Lower body half of a 215 g folding quadcopter, 100,000 a year. Millimetres; ground is z 0, x 0 the midplane, nose toward −y.

- Arms: hinge drums (radius 5.4, height 8.3, bore 6.3) turn about (±28.3, −46.1) from z 46.0 and (±30.7, 39.8) from z 15.2. Open, they sweep 27°; front ones fold back 108°, rear ones forward 118°. They drop in from above. Two 0.8 motor leads per arm wind down round the hinge axis into the body.
- Detent springs, 22.6 x 5.6, face each drum 7 inboard of its axis.
- Upper half: 3.95 bosses on the hinge axes end 4.35 above the drums' lower rims and take 1.7 screws. Two more bosses, at (±16.2, −71.2), end at z 52.7 and take 1.4 screws.
- Belly cover: 35.8 x 65.6, centred at y 10, flush at z 10.5. Its four 1.7 screws, at (±14.8, −19.4) and (±14.8, 37.3), go up into the battery tray's legs, which are 4 across and end at z 14.5.
- Battery tray: screws at (±13.5, −29.6), z 35.1.
- Camera: its mount hangs from z 48.7, within x ±16.5, y −68.5 to −33.6. Below z 38.7 its yoke is wider: x ±18.8, and ±21.2 ahead of y −47. Four 1.4 screws hold it from above, at (±4, −39.3) and (±11, −62.5); its ribbon comes up at (−4, −45.7).
- Lamps shine forward through the nose's corners.

Landing: 10 N upward, under a rear corner or 85 out on a front arm.

Four hinges at two heights decide this piece. I put the seam at z 55 in front and z 24 behind, just above the drums' tops at 54.3 and 23.5, so the arms drop on before the upper half closes.

It is moulded in ABS with 1.3 mm walls. Two small slides draw the lamp windows forward; everything else leaves in the main pull.

Each hinge is a 6.1 mm post, 0.2 mm smaller than the drum's bore. The post is hollow above for the upper half's boss, and from below for the screw, whose head bears on a 1.2 mm web. Ribs round its foot carry the drum with 0.05 mm of float. Two slotted pillars beside each post back the spring's ends.

The side openings' edges stop the open arms at 27°.

The rear feet are part of the shell and cored from inside to within 2 mm of the ground. Whether the front posts stand a landing is to be tested.

The model, in CadQuery:

```python
"""Lower shell."""

import math
import cadquery as cq


def both(x, y):
    """A place on the left and its twin on the right."""
    return [(x, y), (-x, y)]


WALL = 1.3  # body shells
DRAFT = 1
RIB_DRAFT = 0.6
SMALL_PILOT, SMALL_CLEAR, SMALL_HEAD, SMALL_BOSS = 1.1, 1.6, 3, 3.3  # thread-forming screw 1.4
LARGE_CLEAR = 1.9
LARGE_HEAD = 3.5
LARGE_BOSS = 4
FRONT_X, REAR_X, ROTOR_Y = 97.3, 98.2, 78.5
SWEEP = 27  # of each arm from the cross axis
FRONT_Z, REAR_Z = 40.7, 5  # lower rim of the rotor pods at the arms' ends
ARM_HALF = 5.9
FRONT_SEAM = 5.3
FRONT_ROOT, REAR_ROOT = (-76.2, -2.5), (-77.7, -3.8)  # hinge axes, measured on the arm from the rotor's axis: +x away from the body, +y toward the tail
REAR_ROOT_Z = 10.2
DRUM_R = 5.4
DRUM_H = 8.3
POST_D = 6.1
HINGE_FLOAT = 0.05
SPIGOT_D, SPIGOT_L = 3.95, 4  # the top shell's boss, in the post
FRONT_RIBS, REAR_RIBS = [(0, 8, 5.4), (180, 12, 1.1), (250, 5.2, 1.1)], [(-12, 8, 3.6), (90, 8, 1.1), (160, 5.2, 1.1)]  # under the drum: angle, length and width
LEAF_L, LEAF_SPAN, LEAF_T, LEAF_H, LEAF_AT, LEAF_LOW = 22.6, 20, 1.4, 5.6, 7, 2.2
SEAM_FRONT, SEAM_REAR, SEAM_STEP = 55, 24, (-13.2, -11.5)  # the shells part high at the nose and low behind the shoulders
NOSE_TIP, NOSE_R = -78.5, 66
NOSE = [(18, -76), (29.5, -62.5), (33, -50), (35.5, -24), (24.5, -13)]  # corners at the seam
NOSE_LEAN = [18, 3, 3, 2]  # of the facets between them, below the seam
NOSE_FACE = [(0, SEAM_FRONT), (0.8, 50.8), (2.4, 49)]  # set-back and height
CHIN = [(-75.5, 49.6), (-61, 44.6)]
UNDER_SHOULDER = [(25, -61, 44.5), (25, -13, 38.1), (35.1, -24, 40.7)]
SIDE, TAIL, BELLY = 25, 54.5, 10.5
FIN, FIN_Y, FIN_KNEE = 21, -40, 20  # the belly's sides run forward beside the camera
BILGE = [(FIN, FIN_Y + 1, FIN_KNEE), (19.4, -26, BELLY), (24.6, 22, BELLY)]
TAIL_CUT = [(44.3, BELLY), (TAIL, 17)]
CORNER_R = 2
LOW_LEDGE = [(23, 28.5), (35.7, 31.3), (36.4, 47), (21, TAIL)]  # the fork for the rear arm
LEDGE_SILL = (REAR_Z + REAR_ROOT_Z - HINGE_FLOAT, 13.2)
SLOT_SILL = [(-38, FRONT_Z + FRONT_SEAM - HINGE_FLOAT), (-31, 42.3)]  # of the front arm's slot
SCOOP_HALF, SCOOP_CORNER = 19.6, 4.5
SCOOP = [(-21.5, 8.5, 1.6), (-27.6, 13.5, 1.4), (-31, 19.5, 1.1), (-32.7, 27, 1), (-33.3, 36, 1), (-33.7, 47, 1), (-34.1, 58, 1)]  # its back, by height, and the wall's slant
RECESS_HALF, RECESS_Y, RECESS_TOP = 16.5, (-68.5, -33.6), 48.7
NOSE_SCREW, NOSE_SEAT = (16.2, -71.2), 51.5
SHOULDER_VENTS, SHOULDER_VENT_X = [(-31, 2.6), (-27.3, 4), (-23.6, 2.6)], 26.2  # place and length
LAMP = [(3.6, 1.5), (16, 1.5), (16.2, 8.8), (12.6, 8.8), (3.9, 4.2)]  # on the corner facet: along it and down it
FLANK_TABS = (1, 15)
HATCH_HALF, HATCH_Y, HATCH_GAP = 17.9, (-22.8, 42.8), 0.2
HATCH_SCREWS = [*both(14.8, -19.4), *both(14.8, 37.3)]
LUG_Z = (13.2, 14.5)
LUG_POCKET = 1.3
FOOT, FOOT_TOP, FOOT_TIP = (25.7, 33.8), (5.4, 8.4), (4.4, 6.6)
PACK_Z = (36.4, 51.4)
TRAY_TOP = PACK_Z[0] - 0.1
TRAY_T = 1.2
TRAY_SCREWS = both(13.5, -29.6)
CAMERA = (0, -54, 30.4)
NECK_SCREWS = both(4, 14.7)
MOUNT_STUDS = both(11, -8.5)
RIBBON_SLOT = (-4, 8.3, 12, 2)


def tan(degrees):
    return math.tan(math.radians(degrees))


def peg(at, root, tip, d, draft=RIB_DRAFT):
    """A drafted boss or cored hole along z, d across at its tip."""
    height = abs(tip - root)
    base, way = cq.Vector(*at, root), cq.Vector(0, 0, math.copysign(1, tip - root))
    if not draft:
        return cq.Workplane(obj=cq.Solid.makeCylinder(d / 2, height, base, way))
    return cq.Workplane(obj=cq.Solid.makeCone(d / 2 + height * tan(draft), d / 2, height, base, way))


def bore(at, z0, z1, d):
    """A short hole or post along z, without draft."""
    return peg(at, z0, z1, d, 0)


def lead_in(at, mouth, floor, d):
    way = math.copysign(1, floor - mouth)
    return cq.Workplane(obj=cq.Solid.makeCone(d / 2 + 0.3, d / 2 - 0.1, 0.4, cq.Vector(*at, mouth - way * 0.1), cq.Vector(0, 0, way)))


def seat(at, mouth, floor, d):
    """A straight bore with its lead-in."""
    return bore(at, mouth, floor, d).union(lead_in(at, mouth, floor, d))


def pilot(at, mouth, floor, d):
    """The cored hole for a thread-forming screw, d across at half its depth, with its lead-in."""
    return peg(at, mouth, floor, d - abs(floor - mouth) * tan(RIB_DRAFT)).union(lead_in(at, mouth, floor, d))


def inward(points, by):
    """An anticlockwise outline with every side moved inward."""
    out = []
    for a, b, c in zip(points[-1:] + points[:-1], points, points[1:] + points[:1]):
        m, n = (cq.Vector(p[1] - q[1], q[0] - p[0], 0).normalized() for p, q in ((a, b), (b, c)))
        out.append((cq.Vector(*b, 0) + (m + n) * (by / (1 + m.dot(n)))).toTuple()[:2])
    return out


def flat(points, z, radius=0):
    """A closed outline at height z, with its corners rounded."""
    wire = cq.Wire.makePolygon([cq.Vector(x, y, z) for x, y in points], close=True)
    return wire.fillet2D(radius, wire.Vertices()) if radius else wire


def slab(points, root, tip, draft=DRAFT, radius=0):
    """A prism along z on an anticlockwise outline at its root, narrowing toward its tip."""
    if draft and radius:
        lean = abs(tip - root) * tan(draft)
        return cq.Workplane(obj=cq.Solid.makeLoft([flat(points, root, radius), flat(inward(points, lean), tip, max(radius - lean, 0.3))], True))
    face = cq.Face.makeFromWires(flat(points, root, radius))
    return cq.Workplane(obj=cq.Solid.extrudeLinear(face, cq.Vector(0, 0, tip - root), draft))


def oblong(x0, x1, y0, y1):
    (x0, x1), (y0, y1) = sorted((x0, x1)), sorted((y0, y1))
    return [(x0, y0), (x1, y0), (x1, y1), (x0, y1)]


def rib(x0, x1, y0, y1, root, tip, draft=RIB_DRAFT, radius=0):
    """A drafted rib, pad or notch along z, with these sizes at its tip."""
    return slab(inward(oblong(x0, x1, y0, y1), -abs(tip - root) * tan(draft)), root, tip, draft, radius)


def brick(x0, x1, y0, y1, z0, z1, radius=0):
    return slab(oblong(x0, x1, y0, y1), z0, z1, 0, radius)


def sideways(profile, x0, x1):
    """A (y, z) profile drawn along x."""
    return cq.Workplane("YZ", origin=(x0, 0, 0)).polyline(profile).close().extrude(x1 - x0)


def whole(half):
    """An outline given from nose to tail on the left side, closed by its mirror image."""
    return [*half, *((-x, y) for x, y in half[::-1])]


def twins(*shapes):
    """Features of the left side with their mirror images."""
    solids = [solid for shape in shapes for solid in shape.solids().vals()]
    return cq.Workplane("XY").newObject([*solids, *(s.mirror("YZ") for s in solids)])


def drum_low(front):
    return FRONT_SEAM if front else REAR_ROOT_Z


def arm_place(front, side=1):
    """Where an arm's pod stands; side 1 is the left."""
    angle = -SWEEP if front else SWEEP
    at = cq.Vector(side * (FRONT_X if front else REAR_X), -ROTOR_Y if front else ROTOR_Y, FRONT_Z if front else REAR_Z)
    return cq.Location(at, cq.Vector(0, 0, 1), angle if side > 0 else 180 - angle)


def on_arm(front, side, x, y, z):
    return (arm_place(front, side) * cq.Location(cq.Vector(x, y * side, z))).toTuple()[0]


def hinge(front, side=1):
    """The hinge axis, at the drum's lower rim."""
    return on_arm(front, side, *(FRONT_ROOT if front else REAR_ROOT), drum_low(front))


def facet(a, b, z, lean):
    """An upright facet from a to b at height z, its top leaning outward by lean."""
    along = cq.Vector(b[0] - a[0], b[1] - a[1], 0).normalized()
    return cq.Plane(cq.Vector(*a, z), along, cq.Vector(along.y, -along.x, -tan(lean)))


def underside(a, b, c):
    a, b, c = cq.Vector(*a), cq.Vector(*b), cq.Vector(*c)
    normal = (b - a).cross(c - a)
    return cq.Plane(a, b - a, normal if normal.z < 0 else normal * -1)


def ramp(a, b):
    """An underside through two (y, z) places."""
    return underside((0, *a), (1, *a), (0, *b))


def beyond(plane, inset=0):
    """All that lies outside a facet."""
    return cq.Workplane(plane).workplane(offset=-inset).rect(400, 400).extrude(200)


def faceted(block, facets, inset):
    """The block, cut by each facet and by its mirror image."""
    for plane in facets:
        waste = beyond(plane, inset)
        block = block.cut(waste)
        if abs(plane.zDir.x) > 1e-6:
            block = block.cut(cq.Workplane(obj=waste.val().mirror("YZ")))
    return block


def below_seam():
    """All that lies below the seam."""
    return sideways([(-100, SEAM_FRONT), (SEAM_STEP[0], SEAM_FRONT), (SEAM_STEP[1], SEAM_REAR), (80, SEAM_REAR), (80, -10), (-100, -10)], -60, 60)


def nose_round(profile, inset):
    """The nose's curved front, from set-backs and heights."""
    points = [(NOSE_R - back - inset, z) for back, z in profile]
    return (
        cq.Workplane("YZ", origin=(0, NOSE_TIP + NOSE_R, 0))
        .polyline([(0, points[0][1]), *points, (0, points[-1][1])])
        .close()
        .revolve(360, (0, 0, 0), (0, 1, 0))
    )


def is_upright(edge):
    return edge.BoundingBox().zlen > 0.6 * edge.Length()


def nose_form(inset=0):
    (_, top), (back, low), (chamfer_back, chamfer_low) = NOSE_FACE
    front = nose_round([(-back * 2 / (top - low), top + 2), (back, low + inset / 4), (back + 6 * (chamfer_back - back), low + inset / 4 - 6 * (low - chamfer_low)), (12, 30)], inset)
    facets = [facet(a, b, SEAM_FRONT, lean) for a, b, lean in zip(NOSE, NOSE[1:], NOSE_LEAN)]
    block = brick(-40, 40, -85, SEAM_STEP[1], 31, top + 1).intersect(front)
    nose = faceted(block, [*facets, ramp(*CHIN), underside(*UNDER_SHOULDER)], inset)
    if inset:
        return nose
    return nose.edges().filter(lambda e: is_upright(e) and e.Center().y < -20 and e.Center().x ** 2 > 25 ** 2).fillet(CORNER_R)


def scoop(inset=0):
    """The hollow behind the camera; with an inset it takes its wall along."""
    half, corner = (40, 1) if inset else (SCOOP_HALF, SCOOP_CORNER)
    sections = [flat(oblong(-half + k * 0.07, half - k * 0.07, -70 + k, y + inset * grow), z, corner) for k, (y, z, grow) in enumerate(SCOOP)]
    return cq.Workplane(obj=cq.Solid.makeLoft(sections))


def recess(inset=0):
    return slab(inward(oblong(-RECESS_HALF, RECESS_HALF, *RECESS_Y), -inset - 0.2), 36, RECESS_TOP + inset, DRAFT, 2.4 + inset)


def belly_form(inset=0):
    facets = [facet((SIDE, -14), (SIDE, TAIL), SEAM_REAR, RIB_DRAFT), facet((FIN, FIN_Y), (SIDE, -14), SEAM_REAR, DRAFT), underside(*BILGE),
              facet((-1, FIN_Y), (1, FIN_Y), SEAM_REAR, 4), ramp(BILGE[0][1:], BILGE[1][1:]), facet((1, TAIL), (-1, TAIL), SEAM_REAR, DRAFT),
              facet(*LOW_LEDGE[2:], SEAM_REAR, DRAFT), ramp(*TAIL_CUT)]
    return faceted(brick(-30, 30, -50, 60, BELLY + inset, SEAM_FRONT + 1), facets, inset).cut(scoop(inset))


def low_ledge(inset=0):
    return faceted(slab(inward(whole(LOW_LEDGE), inset), SEAM_REAR, BELLY + inset), [ramp(*TAIL_CUT)], inset)


def lower_form(inset=0):
    return nose_form(inset).union(belly_form(inset)).union(low_ledge(inset)).cut(recess(inset))


LAMP_FACET = facet(*NOSE[:2], SEAM_FRONT, NOSE_LEAN[0])


def lamp_outline(grow):
    """The lamp's outline on the left corner facet."""
    return flat(inward([(x, -y) for x, y in LAMP[::-1]], -grow), 0, 0.8 + grow).moved(cq.Location(LAMP_FACET))


LAMP_DEPTH = WALL / -LAMP_FACET.zDir.y  # of the facet's wall, along the craft


def lamp_window(out=1):
    """Runs forward through the facet's wall, the way that the mould's slide draws."""
    face = cq.Face.makeFromWires(lamp_outline(0.05))
    window = cq.Solid.extrudeLinear(face, cq.Vector(0, -LAMP_DEPTH - 0.3 - out, 0))
    return cq.Workplane(obj=window).translate((0, LAMP_DEPTH + 0.3, 0))


def front_slot():
    """The left shoulder's opening; its front edge is the open arm's stop."""
    face = cq.Plane(cq.Vector(0, -ARM_HALF - 0.02, FRONT_SEAM), cq.Vector(1, 0, 0), cq.Vector(0, -1, -tan(RIB_DRAFT)))
    sill = sideways([(-60, SLOT_SILL[0][1]), *SLOT_SILL, (-5, SLOT_SILL[1][1]), (-5, 60), (-60, 60)], SIDE - 2, 45)
    return sill.cut(cq.Workplane(obj=beyond(face).val().moved(arm_place(True)))).union(peg(hinge(True)[:2], 60, SLOT_SILL[0][1], 2 * DRUM_R + 0.6))


def rear_slot():
    """The left fork's opening; its rear edge is the open arm's stop."""
    _, y, _ = hinge(False)
    face = cq.Plane(cq.Vector(0, REAR_ROOT[1] + DRUM_R - 0.52, REAR_ROOT_Z), cq.Vector(1, 0, 0), cq.Vector(0, 1, -tan(RIB_DRAFT)))
    sill = sideways([(20, LEDGE_SILL[1]), (y - 7.5, LEDGE_SILL[1]), (y - 5, LEDGE_SILL[0]), (60, LEDGE_SILL[0]), (60, 30), (20, 30)], SIDE, 45)
    return sill.cut(cq.Workplane(obj=beyond(face).val().moved(arm_place(False))))


def hatch(grow, top=BELLY + WALL + 0.2):
    return slab(inward(oblong(-HATCH_HALF, HATCH_HALF, *HATCH_Y), -grow), BELLY - 2, top, 0, 2.5 + grow)


def hatch_lug(at):
    x, y = at
    return rib(x - 3.2, HATCH_HALF + 1.5, y - 3.1, y + 3.1, BELLY + 0.8, LUG_Z[1] + LUG_POCKET)


def spigot_tip(front):
    """Height at which the top shell's boss stands in the hinge post."""
    return hinge(front)[2] + DRUM_H + HINGE_FLOAT - SPIGOT_L


def hinge_seat(front):
    """Height of the face that the hinge screw's head bears on."""
    return spigot_tip(front) - 1.2


def hinge_post(front):
    """A hollow post with a lead-in and a socket at its top, and the ribs that carry the drum."""
    *at, low = hinge(front)
    top = low + DRUM_H - 0.1
    post = peg(at, low - 6, top - 0.25, POST_D).union(peg(at, top - 0.25, top, POST_D - 0.5, 45))
    for angle, length, width in FRONT_RIBS if front else REAR_RIBS:
        post = post.union(rib(0, length, -width / 2, width / 2, low - 6, low - HINGE_FLOAT).rotate((0, 0, 0), (0, 0, 1), angle).translate((*at, 0)))
    return post.cut(peg(at, top, spigot_tip(front), SPIGOT_D + 0.1)).cut(lead_in(at, top, low, SPIGOT_D + 0.15))


def screw_wells():
    """The left side's recesses for the shell screws."""
    return [peg(NOSE_SCREW, 44, NOSE_SEAT, SMALL_HEAD), *(peg(hinge(f)[:2], hinge(f)[2] - 7, hinge_seat(f), LARGE_HEAD) for f in (True, False))]


def leaf_seats(front):
    """Two pillars that bear the detent leaf's ends, and their slots."""
    x, y, z = hinge(front)
    face, floor, low = x - LEAF_AT, 38 if front else BELLY, z + LEAF_LOW
    pillars = [rib(face - LEAF_T - 1.15, face + 1.07, y + s * LEAF_SPAN / 2, y + s * (LEAF_L / 2 + 1.2), floor, low + LEAF_H) for s in (1, -1)]
    slots = [rib(face - LEAF_T, face + 0.1, y + s * (LEAF_SPAN / 2 - 0.6), y + s * (LEAF_L / 2 + 0.1), SEAM_FRONT if front else SEAM_REAR, low) for s in (1, -1)]
    return pillars, slots


def ribbon_slot(z0, z1):
    x, y, width, depth = RIBBON_SLOT
    return brick(x - width / 2, x + width / 2, y - depth / 2, y + depth / 2, z0, z1, 0.5)


def foot():
    x, y = FOOT
    sections = [flat(oblong(x - w / 2, x + w / 2, y - length / 2, y + length / 2), z, w / 2 - 0.6) for (w, length), z in ((FOOT_TOP, BELLY + 0.4), (FOOT_TIP, 0))]
    return cq.Workplane(obj=cq.Solid.makeLoft(sections, True))


def make_lower_shell():
    keep = lower_form(WALL / 2)
    _, rear_y, _ = hinge(False)
    shell = lower_form().cut(lower_form(WALL)).intersect(below_seam())
    shell = shell.cut(twins(front_slot(), rear_slot()))

    # Wall behind the rear drum, with a gap for the leaf's nose and the leads
    inner_wall = rib(SIDE - WALL + 0.2, SIDE - 0.2, LOW_LEDGE[0][1], TAIL, BELLY, SEAM_REAR).cut(rib(20, 30, rear_y - 3.5, rear_y + 3.5, SEAM_REAR + 1, BELLY))
    features = (inner_wall, peg(NOSE_SCREW, 44, NOSE_SEAT + 1.2, SMALL_HEAD + 2.2), hinge_post(True), hinge_post(False))
    shell = shell.union(twins(*(feature.intersect(keep) for feature in features)))

    # Strut behind the rear arm's stop
    strut = [rib(x, end, rear_y + near, rear_y + far, BELLY, SEAM_REAR) for x, end, near, far in ((SIDE - 0.6, 33.5, 7.4, 8.5), (SIDE + 3.2, 32, 8, 12))]
    strut_keep = lower_form(WALL * 0.7)
    shell = shell.union(twins(*(part.intersect(strut_keep) for part in strut)))

    for pillars, slots in map(leaf_seats, (True, False)):
        shell = shell.union(twins(*(pillar.intersect(keep) for pillar in pillars)))
        shell = shell.cut(twins(*slots))
    shell = shell.cut(twins(*screw_wells(), bore(NOSE_SCREW, 44, 56, SMALL_CLEAR), *(bore(hinge(f)[:2], 5, spigot_tip(f), LARGE_CLEAR) for f in (True, False))))

    # Tabs behind the top shell's flanks, against a squeezing hand
    tabs = [
        rib(SIDE - WALL - 2.3, SIDE - WALL + out, y - 0.7, y + 0.7, BELLY, top)
        for y in FLANK_TABS
        for out, top in ((-0.2, SEAM_REAR + 2), (WALL, SEAM_REAR))
    ]
    shell = shell.union(twins(*(tab.intersect(keep) for tab in tabs)))

    # Belly opening, with four lugs between the cover and the tray's legs
    shell = shell.cut(hatch(HATCH_GAP))
    for at in HATCH_SCREWS[::2]:
        lug = (
            hatch_lug(at)
            .cut(hatch(HATCH_GAP, LUG_Z[0]))
            .cut(seat(at, LUG_Z[1] + LUG_POCKET, LUG_Z[1], LARGE_BOSS + 0.2))
            .cut(bore(at, 5, 20, LARGE_CLEAR))
            .intersect(keep)
        )
        shell = shell.union(twins(lug))

    # Bosses for the tray's ears on the wall behind the camera
    (x, y), top = TRAY_SCREWS[0], TRAY_TOP - TRAY_T
    boss = rib(x - SMALL_BOSS / 2, x + SMALL_BOSS / 2, y - 6, y + SMALL_BOSS / 2, BELLY + 3, top, radius=1.5)
    shell = shell.union(twins(boss.intersect(keep).cut(pilot((x, y), top, top - 10, SMALL_PILOT))))

    # Holes over the camera
    holes = (
        cq.Workplane("XY", origin=(0, CAMERA[1], RECESS_TOP - 1))
        .pushPoints(NECK_SCREWS + MOUNT_STUDS)
        .circle(SMALL_CLEAR / 2)
        .extrude(WALL + 2)
    )
    shell = shell.cut(holes)
    shell = shell.cut(ribbon_slot(RECESS_TOP - 1, RECESS_TOP + WALL + 1).translate((0, CAMERA[1], 0)))

    vents = [brick(SHOULDER_VENT_X - length / 2, SHOULDER_VENT_X + length / 2, y - 0.7, y + 0.7, 36, 44, 0.6) for y, length in SHOULDER_VENTS]
    shell = shell.cut(twins(*vents))
    shell = shell.cut(twins(lamp_window()))
    shell = shell.union(twins(foot()))
    return shell.cut(twins(slab(oblong(SIDE + 0.05, SIDE + 2.1, FOOT[1] - 2.3, FOOT[1] + 2.3), BELLY + WALL + 0.1, 2, 1.5)))  # cores the feet


result = make_lower_shell()
```
